Please design the link between shoulder and elbow of a sanding robot. Measure from the point where the shoulder axis crosses the robot's centre plane; the link stands to the right of that plane.

Shoulder reducer: output face 140 mm to the right, 140 diameter, twelve M10 on 112, a 6 mm dowel 56 forward. Its fixed case, 190 across, ends 7 behind that face. Elbow reducer: 640 up, output face 77 to the right, 104 diameter, twelve M8 on 82, dowel 41 forward; case 145 across, ending 7 behind. All screws go in from the right.

The elbow's gear case reaches 98 to the right of the centre plane and swings past the link's middle. Peak torque is 1,500 N m at the shoulder, with 80 N m of twist; when the link stands upright, the waist drive can twist it with up to 1,225 N m. Six motor cables run inside, entering and leaving at the rear through 36 mm grommets. An earth wire enters with them and ends on an M5 screw inside the link. Each reducer is greased through an M8 port at its centre. Plastic caps, 162 and 128 across, cover the reducers' screws, with four M4 each on 148 and 114. Other lines are tied outside under two saddles, two M5 each, 84 apart. Quantity: 1,500 a year.

Weight here loads the shoulder, so the link is a closed aluminium box. A356 is gravity die cast round one sand core, heat treated to T6 and milled from both sides.

Between the hubs the section is about 140 by 94 with a 9 mm wall. Its section modulus is near 110 cm³, so 1,500 N m makes only 14 MPa; a closed box also resists the twist, of which 1,225 N m makes about 7 MPa of shear.

The middle bows outward. Up to 470 mm above the shoulder its inner side stays at least 116 from the centre plane, which leaves 18 mm for the gear case.

Each hub has a floor, 16 and 14 thick, that bears on the reducer's output. Round windows of 134 and 100 in the outer side let the driver reach the screws. The bore centres the reducer; the dowel sits in a slot that points to the centre, so it only fixes the angle. The saddles get raised, milled pads.

CAD program (CadQuery, mm):

```python
"""Lower arm."""

import math
import cadquery as cq

ARM_LENGTH = 640
PITCH = {3: 0.5, 4: 0.7, 5: 0.8, 6: 1, 8: 1.25, 10: 1.5, 12: 1.75, 16: 2, 36: 1.5, 60: 1}
CLEARANCE = {3: 3.4, 4: 4.5, 5: 5.5, 6: 6.6, 8: 9, 10: 11, 16: 18}
LEAD = 0.5
SLIP = 0.04
SLOT_PLAY = 0.5  # each way along the slot for a dowel that only clocks a piece
STOCK = 3  # on cast faces that are machined
DRAFT = 2


class Reducer:
    def __init__(self, outside, flange, nose, hub, hub_top, hub_pcd, hub_screw):
        self.outside, self.flange, self.nose = outside, flange, nose
        self.hub, self.hub_top, self.hub_pcd, self.hub_screw = hub, hub_top, hub_pcd, hub_screw


class Hub:
    def __init__(self, centre, reducer, housing, radius, floor, window, cap_y, cap_d):
        self.centre, self.reducer = centre, reducer
        self.housing = housing  # y of the face that carries the reducer
        self.radius, self.floor, self.window = radius, floor, window
        self.cap_y, self.cap_d = cap_y, cap_d


def polar(radius, angle, centre=(0, 0)):
    return (centre[0] + radius * math.cos(math.radians(angle)), centre[1] + radius * math.sin(math.radians(angle)))


def circle_of(count, pcd, start=None, centre=(0, 0)):
    """A bolt circle; unless start is given it straddles the axes."""
    return [polar(pcd / 2, (180 / count if start is None else start) + k * 360 / count, centre) for k in range(count)]


J2_REDUCER = Reducer(outside=190, flange=20, nose=29, hub=140, hub_top=36, hub_pcd=112, hub_screw=10)
J3_REDUCER = Reducer(outside=145, flange=18, nose=24, hub=104, hub_top=31, hub_pcd=82, hub_screw=8)
SADDLE_SPAN = 84
CHEEK_Y = -104
ARM_ROWS = [(-107, -107, 107, -206, -127, 4, -165), (8, -107, 106, -207, -127, 4, -165), (100, -109, 74, -213, -127, 3.8, -168), (200, -115, 38, -218, -127, 3.8, -171),
            (300, -118, 22, -221, -128, 3.8, -174), (400, -114, 22, -220, -126, 3.8, -172), (470, -106, 32, -210, -116, 3.8, -162), (540, -95, 53, -187, -93, 3.6, -139),
            (600, -85, 76, -158, -74, 3.5, -114), (634, -82, 82, -146, -69, 3.5, -106), (722, -82, 82, -144, -69, 3.5, -105)]
ARM_ENDS = dict(start=107, end=82)
ARM_WALL = 9
ELBOW_Y = -46
SHOULDER_HUB = Hub((0, 0), J2_REDUCER, CHEEK_Y, radius=101, floor=16, window=134, cap_y=-198, cap_d=162)
ELBOW_HUB = Hub((0, ARM_LENGTH), J3_REDUCER, ELBOW_Y, radius=78, floor=14, window=100, cap_y=-135, cap_d=128)
HARD_WASHER = {8: 16, 10: 20}  # outside diameters, ISO 7089, 300 HV: they spread the 12.9 carrier screws' preload to 205 MPa on the casting
SADDLES = [((-50, 170), -222), ((-48, 420), -222)]  # (x, z) and the y of the pad
HARNESS_IN, HARNESS_OUT, HARNESS_HOLE, ARM_EARTH = (-168, 135), (-151, 505), 36, (0, 24)
HARNESS_PORTS = [(-108, HARNESS_IN), (-97, HARNESS_OUT)]  # x of each grommet's seat: both in the back, where the elbow never sweeps


def hub_face(hub):
    return hub.housing - hub.reducer.hub_top


def hub_floor(hub):
    return hub_face(hub) - hub.floor


def hub_rim(hub):
    return hub.housing - hub.reducer.flange - 2


def hub_bolts(hub):
    return circle_of(12, hub.reducer.hub_pcd, centre=hub.centre)


def hub_dowel(hub):
    return polar(hub.reducer.hub_pcd / 2, 0, hub.centre)


def cap_screws(hub):
    return circle_of(4, (hub.window + hub.cap_d) / 2, centre=hub.centre)


def saddle_screws(centre):
    return circle_of(2, SADDLE_SPAN, 0, centre)


def facing(level, point=(0, 0)):
    """The workplane that faces -Y at level, with its origin at a place (x, z) on it."""
    return cq.Workplane("XZ", origin=(point[0], level, point[1]))


def rod(d, start, end, *points):
    """Round bars along Y from start to end, one at each point (x, z)."""
    return facing(start).pushPoints(points).circle(d / 2).extrude(start - end)


def spin(section, level=0, centre=(0, 0)):
    """Revolves a section of (radius, y) corners about the line along Y through centre; y counts from level."""
    return cq.Workplane("XY", origin=(centre[0], level, centre[1])).polyline(section).close().revolve(360, (0, 0, 0), (0, 1, 0))


def tapped(level, points, size, thread):
    """Blind holes from a face toward +Y: thread at its major diameter, drilled depth and point."""
    r, depth = round(size - PITCH[size] + 0.01, 1) / 2, thread + 3 * PITCH[size]
    hole = spin([(0, 0), (size / 2, 0), (size / 2, thread), (r, thread), (r, depth), (0, depth + r * math.tan(math.radians(20)))])
    return hole.newObject([hole.val().moved(cq.Location((x, level, z))) for x, z in points])


def oval(x, y0, y1, z0, z1, power, mid, slope):
    """The outline across X at x: y0 to y1 wide at height mid, z0 to z1 high. Both halves lean in from mid by slope, the draft."""
    y, half, edges = (y0 + y1) / 2, (y1 - y0) / 2, []
    for high in (z1 - mid, z0 - mid):
        lean = min(slope * abs(high), 0.6 * half)
        turns = [k * math.pi / 400 for k in range(401)]
        rise = [abs(math.sin(t)) ** (2 / power) if 0 < k < 400 else 0 for k, t in enumerate(turns)]
        fine = [(x, y + (half - lean * r) * math.copysign(abs(math.cos(t)) ** (2 / power), math.cos(t)), mid + high * r) for t, r in zip(turns, rise)]
        run = [0]
        for a, b in zip(fine, fine[1:]):
            run.append(run[-1] + math.dist(a, b))
        between = []
        for k in range(1, 12):
            s = run[-1] * k / 12
            i = max(j for j, length in enumerate(run) if length <= s)
            a, b = cq.Vector(fine[i]), cq.Vector(fine[i + 1])
            between.append(a + (b - a) * ((s - run[i]) / (run[i + 1] - run[i])))
        ways = [cq.Vector(0, -lean, way * high).normalized() * (run[-1] / 12) for way in (1, -1)]
        edges.append(cq.Edge.makeSpline([cq.Vector(fine[0]), *between, cq.Vector(fine[-1])], tangents=ways, parameters=list(range(13)), scale=False))
    return cq.Wire.assembleEdges(edges)


def barrel(row, depth):
    """Rows that close an end as a joint's barrel."""
    x, y0, y1, z0, z1, power, mid = row
    y, rows = (y0 + y1) / 2, []
    for f in (0.12, 0.2, 0.3, 0.4, 0.5, 0.6, 0.7, 0.8, 0.87, 0.93, 0.97, 0.99, 1):
        high = 1 - (1 - f) ** 4 * 0.7
        rows.append((x + depth * (1 - math.sqrt(1 - f * f)), y + (y0 - y) * f, y + (y1 - y) * f, mid + (z0 - mid) * high, mid + (z1 - mid) * high, power, mid))
    return rows


def even(rows):
    """Rows at even steps, on curves that pass through the given ones and never overshoot them."""
    steps = [math.hypot(b[0] - a[0], max(abs(v - u) for u, v in zip(a[1:5], b[1:5]))) for a, b in zip(rows, rows[1:])]
    rates = [[(v - u) / h for u, v in zip(a, b)] for a, b, h in zip(rows, rows[1:], steps)]
    slopes = [rates[0], *([2 * p * q / (p + q) if p * q > 0 else 0 for p, q in zip(a, b)] for a, b in zip(rates, rates[1:])), rates[-1]]
    out, count = [], min(max(round(sum(steps) / 20), 12), 40)
    for i in range(count):
        s, k = i * sum(steps) / (count - 1), 0
        while k < len(steps) - 1 and s > steps[k]:
            s, k = s - steps[k], k + 1
        t, h = s / steps[k], steps[k]
        out.append([(1 + 2 * t) * (1 - t) ** 2 * a + t * (1 - t) ** 2 * h * p + t * t * (3 - 2 * t) * b + t * t * (t - 1) * h * q for a, b, p, q in zip(rows[k], rows[k + 1], slopes[k], slopes[k + 1])])
    return out


def laid(rows, wall=0, start=0, end=0):
    """The rows of a body, or with wall of the room inside it; start and end close it with barrels of those radii."""
    if wall:
        near = [(rows[max(k - 1, 0)], rows[min(k + 1, len(rows) - 1)]) for k in range(len(rows))]
        rows = [[r[0], *(r[i] + wall * math.hypot(1, (b[i] - a[i]) / (b[0] - a[0])) * (1 if i % 2 else -1) for i in range(1, 5)), *r[5:]] for r, (a, b) in zip(rows, near)]
        rows[0][0] += wall
        rows[-1][0] -= wall
    first = barrel(rows[0], start - wall) if start else rows[:1]
    last = barrel(rows[-1], wall - end)[::-1] if end else rows[-1:]
    return even(first + rows[1:-1] + last)


def sculpted(rows, where, wall=0, start=0, end=0):
    rows = laid(rows, wall, start, end)
    near = [(rows[max(k - 1, 0)], rows[min(k + 1, len(rows) - 1)]) for k in range(len(rows))]
    steep = [min(math.hypot(1, max(abs(b[1] - a[1]), abs(b[2] - a[2])) / (b[0] - a[0])), 4) for a, b in near]
    sections = [oval(*r, math.tan(math.radians(DRAFT)) * s).moved(where.location) for r, s in zip(rows, steep)]
    return cq.Workplane(obj=cq.Solid.makeLoft(sections))


ARM_LAY = cq.Plane((0, 0, 0), (0, 0, 1), (0, 1, 0))


def arm_outside():
    part = sculpted(ARM_ROWS, ARM_LAY, **ARM_ENDS)
    for hub in (SHOULDER_HUB, ELBOW_HUB):
        r = hub.reducer
        start, radius = hub_face(hub) - 20, hub.radius + 1
        height = hub_rim(hub) + STOCK - start
        boss = (
            facing(start, hub.centre)
            .circle(radius)
            .workplane(offset=-height)
            .circle(radius - height * math.tan(math.radians(DRAFT)))
            .loft(ruled=True)
        )
        recess = [(r.outside / 2 - 1.5, 0), (r.outside / 2 - STOCK, 0.5 - r.nose), (r.hub / 2 - 2.5, 0.5 - r.nose), (r.hub / 2 - STOCK, 2.5 - r.hub_top),
                  (16, 2.5 - r.hub_top), (14, -r.hub_top - 2), (0, -r.hub_top - 2)]
        part = part.union(boss).cut(spin([(0, 0), *recess], hub.housing, hub.centre))
    for centre, y in SADDLES:
        narrow = 13 - 32 * math.tan(math.radians(2 * DRAFT))
        pad = (
            facing(y + 30, centre)
            .slot2D(SADDLE_SPAN + 2 * 13, 2 * 13)
            .workplane(offset=32)
            .slot2D(SADDLE_SPAN + 2 * narrow, 2 * narrow)
            .loft(ruled=True)
        )
        part = part.union(pad)
    return part


def arm_core():
    part = sculpted(ARM_ROWS, ARM_LAY, ARM_WALL, **ARM_ENDS)
    for hub in (SHOULDER_HUB, ELBOW_HUB):
        floor = hub_floor(hub) - 2
        part = part.cut(rod(2 * hub.radius + 6, floor, 0, hub.centre))
        for point in cap_screws(hub):
            part = part.cut(rod(22, hub.cap_y + 15, -260, point))
        part = (
            part.cut(rod(hub.cap_d + 16, hub.cap_y + 7, -260, hub.centre))
            .union(rod(hub.window, floor, hub.cap_y - 60, hub.centre))
            .union(rod(hub.cap_d - 2, hub.cap_y - 2, hub.cap_y - 60, hub.centre))
        )
    for x, (y, z) in HARNESS_PORTS:
        seat = cq.Workplane("YZ", origin=(x, y, z))
        port = seat.circle(HARNESS_HOLE / 2).extrude(22).union(cq.Workplane("YZ", origin=(x, y, z)).circle(23).extrude(-35))
        part = part.cut(cq.Workplane("YZ", origin=(x - 30, y, z)).circle(28).extrude(42)).union(port)
    return part


result = arm_outside().cut(arm_core())

# machined faces and bores
for hub in (SHOULDER_HUB, ELBOW_HUB):
    r, rim = hub.reducer, hub_rim(hub)
    seat, depth = r.nose - r.flange, rim - hub_face(hub)
    carrier_seat = [(0, 0), ((r.outside + 1) / 2, 0), ((r.outside + 1) / 2, -seat), (r.hub / 2 + LEAD, -seat), (r.hub / 2, -seat - LEAD), (r.hub / 2, -depth), (0, -depth)]
    # It clocks a piece on a dowel, and runs toward the pilot that fixes the piece, so that their distance may scatter.
    dowel_slot = facing(hub_face(hub), hub_dowel(hub)).slot2D(2 * SLOT_PLAY + 6 + SLIP / 2, 6 + SLIP / 2).extrude(8)
    result = (
        result.cut(rod(2 * hub.radius + 10, rim, rim + STOCK + 3, hub.centre), clean=False)
        .cut(spin(carrier_seat, rim, hub.centre), clean=False)
        .cut(dowel_slot, clean=False)
        .cut(rod(hub.cap_d + 2, hub.cap_y, hub.cap_y - 45, hub.centre), clean=False)
    )
for centre, y in SADDLES:
    result = result.cut(facing(y, centre).rect(124, 40).extrude(STOCK + 3).edges("|Y").fillet(10), clean=False)
earth_y = hub_floor(SHOULDER_HUB)
result = result.cut(rod(36, earth_y, earth_y - 4, polar(4, 90, ARM_EARTH)), clean=False)

# carrier screws, grease ports and cap screws
for hub in (SHOULDER_HUB, ELBOW_HUB):
    floor, screw = hub_floor(hub), hub.reducer.hub_screw
    result = (
        result.cut(rod(HARD_WASHER[screw] + 1, floor, floor - 4, *hub_bolts(hub)))
        .cut(rod(CLEARANCE[screw], floor - 4, floor + hub.floor + 1, *hub_bolts(hub)))
        .cut(rod(18, floor, floor - 4, hub.centre))
        .cut(rod(8, floor - 4, floor + hub.floor + 3, hub.centre))
        .cut(tapped(hub.cap_y, cap_screws(hub), 4, 9))
    )

# saddle screws and earth screw
for centre, y in SADDLES:
    result = result.cut(tapped(y, saddle_screws(centre), 5, 10))
result = result.cut(tapped(earth_y, [ARM_EARTH], 5, 10))
```
